Design the cover over a robot's swing motor. Origin: swing axis, on the turret's top face; x forward, z up.

- The land on the turret has a 126 mm radius with a straight front edge at x = 84; its opening has a 110 mm radius, cut off at x = 68. Six M5 threads: (75, ±55), and at radius 118 mm at 85°, 148°, 212° and 275°. A gasket adds 1.2 mm.
- The motor stands at (-60, 0) and rises to z = 39, its cap 55 mm across. An air tube leaves it sideways at y = 33, z = 29, and needs 25 mm beyond that to bend.
- In front is a cylindrical housing of 109 mm radius; its crosswise axis lies at x = 200, z = 15. A web under it leans back toward the land and stands at x = 88 at the height of the top face. Lifting plates stand at y = ±129.

Inside pressure is 0.04 MPa. Overspray settles on top and is wiped off with solvent. 200 a year.

The cover needs a flat flange and a rounded hood of uneven height. At 200 a year that is a sand casting in A356, milled on the gasket face and at the screws.

The flange is 8 mm thick and follows the land. Its straight front edge at x = 84 stays about 4 mm clear of the web under the housing, which stands at x = 88 there; the housing itself begins at x = 91.

The hood joins two cones: a wide one, 60 mm high, and a lower one, 48 mm high, set back over the motor. With a 5 mm wall, the lower roof clears the motor's cap by 5 mm. The wide cone leaves about 27 mm beside the air port for the tube.

Sloping sides draw easily from the sand, and with large top radii they are easy to wipe. Paint still gathers on the flat roofs, the lower of which lies behind a 12 mm step, and on the flange, which stands out up to about 40 mm at its front corners. Left plain, the two cones would meet on the outside in a sharp inside corner, which moulds badly and holds paint, so a 5 mm fillet runs along it. It is larger than the 3 mm one at the hood's foot, so that the two run smoothly into each other. The wide cone's top edge is rounded by 12 mm, which leaves 1.5 mm of its side between that rounding and the fillet. All six screws stand outside the hood on spot faces 6 mm above the gasket, so a driver reaches them from above. The casting is painted.

The model, in build123d:

```python
"""Swing dome. Here z = 0 is its underside, on the gasket, 1.2 mm above the turret's top face; x and y are the brief's.
TURRET_TOP counts from the robot's mounting face, and doesn't place the cover."""

import math
from collections import namedtuple
from build123d import *

LEAD_IN, GROOVE_W = 0.5, 2
CENTRE = (0, 0)
Metric = namedtuple("Metric", "pitch clear head key")
METRIC = {3: Metric(0.5, 3.4, 5.5, 2.5), 4: Metric(0.7, 4.5, 7, 3), 5: Metric(0.8, 5.5, 8.5, 4), 6: Metric(1, 6.6, 10, 5),
          8: Metric(1.25, 9, 13, 6), 10: Metric(1.5, 11, 16, 8), 16: Metric(2, 18, 24, 14)}
WAYS = {"+X": (1, 0, 0), "-X": (-1, 0, 0), "+Y": (0, 1, 0), "-Y": (0, -1, 0), "+Z": (0, 0, 1), "-Z": (0, 0, -1)}
Holes = namedtuple("Holes", "kind way level points d depth pitch drill_depth cord frame point_angle", defaults=(0, 0, 0, Location(), 140))


def point(way, level, at=CENTRE):
    return {"X": (level, *at), "Y": (at[0], level, at[1]), "Z": (*at, level)}[way[-1]]


def seat(way, level, at=CENTRE):
    """A place on a face, with z along the way that the face looks."""
    return Plane(point(way, level, at), x_dir=(0, 1, 0) if way[1] == "X" else (1, 0, 0), z_dir=WAYS[way]).location


def seats(holes, above=0):
    return [holes.frame * seat(holes.way, holes.level, at) * Pos(0, 0, above) for at in holes.points]


def across(way, level):
    return {"X": Plane.YZ.offset(level), "Y": Plane.XZ.offset(-level), "Z": Plane.XY.offset(level)}[way[-1]]


def polar(r, angle, at=CENTRE):
    return at[0] + r * math.cos(math.radians(angle)), at[1] + r * math.sin(math.radians(angle))


def outline(corners):
    """A polygon; a third number rounds that corner."""
    turn = sum(a[0] * b[1] - b[0] * a[1] for a, b in zip(corners, [*corners[1:], corners[0]]))
    with BuildSketch() as sketch:
        Polygon(*[c[:2] for c in (corners if turn > 0 else corners[::-1])], align=None)
        for c in corners:
            if len(c) > 2:
                fillet(sketch.vertices().sort_by_distance((c[0], c[1], 0))[0], c[2])
    return sketch.sketch


def dee(r, flat, corner):
    """A circle with a flat toward +x."""
    with BuildSketch() as sketch:
        Circle(r)
        with Locations((flat + r, 0)):
            Rectangle(2 * r, 2 * r, mode=Mode.SUBTRACT)
        fillet(sketch.vertices().group_by(Axis.X)[-1], corner)
    return sketch.sketch


def prism(axis, start, end, sketch, draft=0, edge=0):
    """A sketch extruded along an axis, with draft, and with its far edge rounded."""
    way = Vector(WAYS[("+" if end > start else "-") + axis])
    face = (across(axis, start) * sketch).face()
    with BuildPart() as body:
        extrude(face, amount=abs(end - start), dir=way)
        if draft:
            sides = [f for f in body.faces() if abs(f.normal_at().dot(way)) < 0.5]
            add(body.part.solid().draft(sides, Plane(point(axis, start), z_dir=way), draft), mode=Mode.REPLACE)
        if edge:
            fillet(body.faces().sort_by(Axis((0, 0, 0), way))[-1].outer_wire().edges(), edge)
    return body.part


def turned(profile, axis="Z", at=CENTRE):
    """A profile of (radius, level, corner radius) revolved about an axis."""
    along, out = Vector(WAYS["+" + axis]), Vector((0, 0, -1) if axis != "Z" else (1, 0, 0))
    with BuildPart() as body:
        revolve((Plane(point(axis, 0, at), x_dir=out, z_dir=out.cross(along)) * outline(profile)).face(), Axis(point(axis, 0, at), along))
    return body.part


def stepped(steps, bore=0, edge=0):
    """The profile of a round piece: steps of (diameter, from, to), with its two outer end edges chamfered."""
    side = [(d / 2, z) for d, *ends in steps for z in ends]
    (r0, z0), (r1, z1) = side[0], side[-1]
    if edge:
        side = [(r0 - edge, z0), (r0, z0 + edge), *side[1:-1], (r1, z1 - edge), (r1 - edge, z1)]
    return [(bore / 2, z0), *side, (bore / 2, z1)]


def blend(builder, body, radius):
    """Adds a body, with a cast fillet along the inside corners where it meets what is there."""
    before = builder.part
    add(body)
    corners = [e for e in builder.edges(Select.NEW) if all(shape.shell().distance_to(e @ 0.5) < 0.01 for shape in (before, body))]
    fillet(corners, radius)


def tapped(way, level, points, m, depth, through=False, pitch=0):
    pitch = pitch or METRIC[m].pitch
    return Holes("tap", way, level, points, m, depth, pitch, 0 if through else depth + math.ceil(3 * pitch))


def drilled(way, level, points, d, depth):
    return Holes("drill", way, level, points, d, depth)


def sunk(way, level, points, d, depth):
    """Counterbores and spot faces."""
    return Holes("sink", way, level, points, d, depth)


def lead_in(bore):
    """With pilot and flange it makes a three-cornered groove that squeezes its O-ring by 18%."""
    return 1.4 * bore.cord or LEAD_IN


def tap_drill(holes):
    return round(holes.d - holes.pitch + 0.001, 1)


def machine(*features):
    """Cuts holes, threads and seats into the part that is being built."""
    cutters = []
    for h in features:
        r, tip = h.d / 2, math.tan(math.radians(90 - h.point_angle / 2))
        side = [(r, 0), (r, -h.depth), (0, -h.depth - (r * tip if h.kind == "blind" else 0))]
        if h.kind == "bore":
            side[:1] = [(r + lead_in(h), 0), (r, -lead_in(h))]
        if h.drill_depth:
            core = tap_drill(h) / 2
            side[2:] = [(core, -h.depth), (core, -h.drill_depth), (0, -h.drill_depth - core * tip)]
        cutter = turned(stepped([(h.d + 2 * GROOVE_W, -h.depth, 0)], h.d) if h.kind == "groove" else [(0, 0), *dict.fromkeys(side)])
        cutters += [place * cutter for place in seats(h)]
    if cutters:
        add(cutters, mode=Mode.SUBTRACT)


def clearance(holes, thick, at=CENTRE):
    """The holes of a cover that lies on z = 0, for the screws of these threads."""
    return drilled("+Z", thick, [(a - at[0], b - at[1]) for a, b in holes.points], METRIC[holes.d].clear, thick)


TURRET_TOP = 295
TURRET_R = 128
DOME_FLAT = 84
DOME_TAPS = tapped("+Z", TURRET_TOP, [(75, -55), (75, 55), *[polar(118, a) for a in (85, 148, 212, 275)]], 5, 10)


def dome_outline(inset=0):
    return dee(TURRET_R - 2 - inset, DOME_FLAT - inset, 28 - inset)


COVER_T, COVER_SEAT, COVER_WALL = 8, 6, 5
DOME_AT, DOME_R, DOME_TOP_R, DOME_H = (-13, 0), 94, 69, 60
LOBE_AT, LOBE_R, LOBE_TOP_R, LOBE_H = (-56, 0), 66, 59, 48  # over the swing motor
VALLEY_R = 5  # between the two cones, outside; larger than the fillet at the hood's foot, which runs through it
SWING_DOME_CUTS = [clearance(DOME_TAPS, COVER_T), sunk("+Z", 40, DOME_TAPS.points, 11, 40 - COVER_SEAT)]


def swing_dome_crown(wall=0):
    wide, lobe = [turned([(0, 0), (r - wall, 0), (top_r - 0.8 * wall, h - wall, edge - wall), (0, h - wall)], at=at)
                  for at, r, top_r, h, edge in ((DOME_AT, DOME_R, DOME_TOP_R, DOME_H, 12), (LOBE_AT, LOBE_R, LOBE_TOP_R, LOBE_H, 14))]
    with BuildPart() as crown:
        add(wide)
        if wall:
            add(lobe)
        else:
            blend(crown, lobe, VALLEY_R)
    return crown.part


def swing_dome_skin():
    with BuildPart() as skin:
        add(prism("Z", 0, COVER_T, dome_outline(), 3, 2))
        blend(skin, swing_dome_crown(), 3)
    return skin.part


with BuildPart() as dome:
    add(swing_dome_skin())
    add(swing_dome_crown(COVER_WALL), mode=Mode.SUBTRACT)
    machine(*SWING_DOME_CUTS)

result = dome.part
```
